Two bell cranks raise the forks of our pallet truck, one at each fork. They have to turn as one, or the forks rise unevenly. Your part is the axle through both.

Measured from the truck's centreline, the crank hubs sit at ±245 mm. Each is 146 long with a 35.05 mm bore and is fixed by a 10 mm cross pin at ±299. The axle turns in four bronze bushes, bore 35.1, which lie from 155 to 171 and from 319 to 335 on each side. The housing's side plates start at ±377, each with a 44 mm hole in line with the axle. The axle is pushed in from one side, through everything, after the cranks are in place.

Each hub presses on it with up to 37 kN, shared by the bushes beside it. It swings 32 degrees with each lift. The bushes get no grease. We build 150 trucks a year.

The axle must slide through four bushes and two hubs in one go, so it is plain from end to end: ground, hardened 35 mm shafting, cut to length. The hard surface suits bushes that get no grease, and nothing needs grinding here.

Its length is 670 mm, which ends flush with the outer bushes at ±335. Chamfers of 1 mm lead it in.

Each bush carries 18.5 kN on 35 x 16 mm, or 33 MPa, at a slow swing. The hubs end only about 9 mm from the middle of the bushes, so bending in that gap is 18,500 x 9 / 4,209 = 40 MPa.

Two 10.1 mm cross holes at ±299 take the pins with a slide fit. They lie inside the hubs, which help to carry the bending where the holes weaken the shaft. Both are drilled in one jig, because an angle between them would set the forks at different heights. The hardened skin, about 60 HRC, ruins an ordinary drill, so they take a solid carbide one for hardened steel, on a rigid machine.

The part in build123d (millimetres):

```python
"""Cross axle, stood on end: z runs along it from the truck's centreline, toward the right side."""

import math
from build123d import *

sin = lambda degrees: math.sin(math.radians(degrees))
tan = lambda degrees: math.tan(math.radians(degrees))
SIDES = (1, -1)  # the axle's two ends
FRONT = (1, 0, 0)
CUT = Mode.SUBTRACT
CROSS_PIN_SLIP = 10.1
FORK_W = 180
FORK_Y = 245
AXLE_D = 35


def outline(points, mode=Mode.ADD):
    """A closed outline through (x, y) or (x, y, corner radius)."""
    spots, ends, edges = [Vector(p[0], p[1]) for p in points], [], []
    for k, (point, here) in enumerate(zip(points, spots)):
        r = point[2] if len(point) > 2 else 0
        back, on = (spots[k - 1] - here).normalized(), (spots[(k + 1) % len(spots)] - here).normalized()
        half = back.get_angle(on) / 2
        ends.append((here + back * (r / tan(half)), here + (back + on).normalized() * (r / sin(half) - r), here + on * (r / tan(half))) if r else (here,))
    for k, end in enumerate(ends):
        if len(end) == 3:
            edges.append(Edge.make_three_point_arc(*end))
        if (ends[(k + 1) % len(ends)][0] - end[-1]).length > 1e-6:
            edges.append(Edge.make_line(end[-1], ends[(k + 1) % len(ends)][0]))
    add(Face(Wire(edges)), mode=mode)


def turned(profile, plane=Plane.XZ, mode=Mode.ADD):
    """Revolves a half section (r, z) about the plane's upright axis."""
    with BuildSketch(plane, mode=Mode.PRIVATE) as half:
        outline(profile)
    revolve(half.sketch, Axis(plane.origin, plane.y_dir), mode=mode)


def pattern(start, way):
    """One place or a list of places, all facing the same way."""
    return Locations(*[Plane(spot, z_dir=way) for spot in (start if isinstance(start, list) else [start])])


def rod(start, way, d, length, mode=Mode.ADD):
    with pattern(start, way):
        Cylinder(d / 2, length, align=(Align.CENTER, Align.CENTER, Align.MIN), mode=mode)


def bore(start, way, d, depth):
    rod(start, way, d, depth, CUT)


CROSS_PIN_Y = 54

with BuildPart() as part:
    half, r = FORK_Y + FORK_W / 2, AXLE_D / 2
    turned([(0, -half), (r - 1, -half), (r, 1 - half), (r, half - 1), (r - 1, half), (0, half)])
    for s in SIDES:
        bore((-r, 0, s * (FORK_Y + CROSS_PIN_Y)), FRONT, CROSS_PIN_SLIP, AXLE_D)

result = part.part
```
